This column plate guides a test machine's lift; from the middle of its bottom edge, in mm, it carries 15 wide rails in front at x ±52 (M4 at heights 103, 163, 223 and 283), whose four blocks each load it with 0.64 kN, and behind a drive housing with 2.15 kN peak thrust (M6, x ±16, heights 220 and 266; 5 mm dowels, height 243). A 50 wide arm passes through it at heights 76 to 191, a 52 mm bearing cover sits at height 30, and slotted frame rails lie against its front at heights 15, 45 and 340. It also takes 1.5 mm splash sheets from x ±66 outward (M4, x ±73, heights 207 and 297), rear covers (M4, x ±51, heights 210 and 330; x ±43, heights 78 and 165), an M8x1 sensor at (64, 77), an M5 earth screw at (69, 130) and four stored rods with M6 studs; 30 a year.

Rails and drive must stay parallel, so both mount on one plate of 6061-T6, 160 x 355 x 15 mm. The rail seats, window and notch are milled from the front in one set-up. Each seat is 15.1 mm wide and 1 mm deep, so its flank sets the rail's line.

The window is 54 x 126 mm, which leaves 2 mm beside the arm and at least 5 mm above and below its travel. A 56 mm notch lets the plate straddle the bearing cover. A 12 mm strip between notch and window ties the two legs together.

The housing's dowels slide in 5.02 mm holes. They take the thrust in shear at 55 MPa, so the screws needn't hold it by friction. Splash sheets lie flush in 1.5 mm rebates. The stored rods screw into the left edge, 18 mm apart, where they are at hand and out of the lift's way.

CAD program (CadQuery, mm):

```python
"""Upright. Origin on the front face, at the bench's level, 110 below the middle of the plate's bottom edge; z is up, y to the rear."""

import cadquery as cq

SIDES = (-1, 1)
PITCH = {3: 0.5, 4: 0.7, 5: 0.8, 6: 1, 8: 1.25, 12: 1.75}  # ISO metric coarse
CLEAR = {3: 3.4, 4: 4.5, 5: 5.5, 6: 6.6, 8: 9}
HEAD_ROOM = {3: 6.5, 4: 8, 5: 10, 6: 11, 8: 15}
CORE = {m: round(m - p + 0.01, 1) for m, p in PITCH.items()}  # tap drills
PROFILE = 30  # slotted profile 30, slot 8
FRAME_Z = 110
TOP_Z = 465
LOW_SLOT = FRAME_Z + PROFILE / 2
HIGH_SLOT = FRAME_Z + 1.5 * PROFILE
TOP_SLOT = TOP_Z - PROFILE / 2
STATIONS = (-190, -90, 90, 190)
HOLDER_STUD = 10
HOUSING_SCREWS, HOUSING_DOWELS = [(s * 16, z) for s in SIDES for z in (20, 66)], [(s * 16, 43) for s in SIDES]
DOWEL_SLIP = 5.02
RAIL_15 = dict(w=15, h=15, waist=11, pitch=60, m=4, head=7.5, sink=5.3, top=28, gap=4.3, wide=34, long=61.4, steel=39.4, along=26, across=26, deep=5)
RAIL_SEAT_W, RAIL_HOLES = 15.1, (-1.5, -0.5, 0.5, 1.5)
SENSOR_M = 8
UPRIGHT_W, UPRIGHT_T, UPRIGHT_Z, UPRIGHT_SCREW_X, UPRIGHT_SINK = 160, 15, FRAME_Z, 66, 3  # its bottom edge lies 110 over the bench
WINDOW_W, WINDOW_ZS, POCKET_R = 54, (181, 307), 6.5
NOTCH_W, NOTCH_TOP = 56, 169  # the upright straddles the slide's bearing cover
PARKING = [(8.5, 335 + 18 * k) for k in range(len(STATIONS))]  # the rods' extensions are kept in the upright's left edge
LIFT_RAIL_X = 52
LIFT_RAIL_Z = 303
LIFT_RAIL_SEAT = 1
LIFT_HOUSING_Z = 310
HOOD_SCREW_X = 51
HOOD_SCREW_ZS = (320, 440)
SCREW_GUARD_HOLES = [(s * 43, z) for s in SIDES for z in (188, 275)]
LIFT_HOME, FRAME_EARTH = (64, 187), (69, 240)  # in the upright, as x, z; the home switch senses the carriage's lower edge, and stays clear of the rail block when the lift squeezes its lower rubber stops
SHEET = 1.5
SPLASH_X, SPLASH_Z, SPLASH_H, SPLASH_SCREW_X, SPLASH_SCREW_Z = 66, 362, 145, 73, 45

# faces to drill from, their normals pointing into the plate
REAR = cq.Plane("XZ", origin=(0, UPRIGHT_T, 0))  if False else cq.Plane((0, UPRIGHT_T, 0), (1, 0, 0), (0, -1, 0))
LEFT = cq.Plane((-UPRIGHT_W / 2, 0, 0), (0, 1, 0), (1, 0, 0))


def pocket(points, w, h, depth):
    """Round-cornered pockets, sunk from the front face."""
    return cq.Workplane("XZ").pushPoints(points).rect(w, h).extrude(-depth).edges("|Y").fillet(POCKET_R)


def holes(body, points, face, *steps):
    """Holes of one or more steps (diameter, depth) in a face."""
    for d, depth in steps:
        body = body.cut(cq.Workplane(face).pushPoints(points).circle(d / 2).extrude(depth))
    return body


def tapped(body, points, face, m, depth):
    """Blind threads, drilled three pitches deeper."""
    return holes(body, points, face, (m, depth), (CORE[m], depth + 3 * PITCH[m]))


def counterbored(body, points, face, m, sink, through):
    return holes(body, points, face, (CLEAR[m], through), (HEAD_ROOM[m], sink))


plate = (
    cq.Workplane("XZ")
    .center(0, (UPRIGHT_Z + TOP_Z) / 2)
    .rect(UPRIGHT_W, TOP_Z - UPRIGHT_Z)
    .extrude(-UPRIGHT_T)
    .cut(pocket([(0, sum(WINDOW_ZS) / 2)], WINDOW_W, WINDOW_ZS[1] - WINDOW_ZS[0], UPRIGHT_T))
    .cut(pocket([(0, UPRIGHT_Z)], NOTCH_W, 2 * (NOTCH_TOP - UPRIGHT_Z), UPRIGHT_T))
)

# rail seats, right through
plate = plate.cut(
    cq.Workplane("XZ")
    .pushPoints([(s * LIFT_RAIL_X, (UPRIGHT_Z + TOP_Z) / 2) for s in SIDES])
    .rect(RAIL_SEAT_W, TOP_Z - UPRIGHT_Z)
    .extrude(-LIFT_RAIL_SEAT)
)

# rebates for the splash sheets
plate = plate.cut(pocket([(s * (SPLASH_X - 1 + PROFILE), SPLASH_Z) for s in SIDES], 2 * PROFILE, SPLASH_H + 2 * POCKET_R, SHEET))

plate = holes(plate, [(s * LIFT_RAIL_X, LIFT_RAIL_Z + k * RAIL_15["pitch"]) for s in SIDES for k in RAIL_HOLES], REAR, (4, UPRIGHT_T))
plate = holes(plate, [(s * SPLASH_SCREW_X, SPLASH_Z + t * SPLASH_SCREW_Z) for s in SIDES for t in SIDES], REAR, (4, UPRIGHT_T))
plate = holes(plate, [(x, LIFT_HOUSING_Z + z) for x, z in HOUSING_SCREWS], REAR, (CLEAR[6], UPRIGHT_T))
plate = holes(plate, [(x, LIFT_HOUSING_Z + z) for x, z in HOUSING_DOWELS], REAR, (DOWEL_SLIP, UPRIGHT_T))
plate = tapped(plate, PARKING, LEFT, 6, HOLDER_STUD + 2)
plate = counterbored(plate, [(s * UPRIGHT_SCREW_X, z) for s in SIDES for z in (LOW_SLOT, HIGH_SLOT, TOP_SLOT)], REAR, 6, UPRIGHT_SINK, UPRIGHT_T)
plate = tapped(plate, [(s * HOOD_SCREW_X, z) for s in SIDES for z in HOOD_SCREW_ZS] + SCREW_GUARD_HOLES, REAR, 4, 8)
plate = tapped(plate, [FRAME_EARTH], REAR, 5, 8)
plate = holes(plate, [LIFT_HOME], REAR, (SENSOR_M, UPRIGHT_T))

result = plate
```
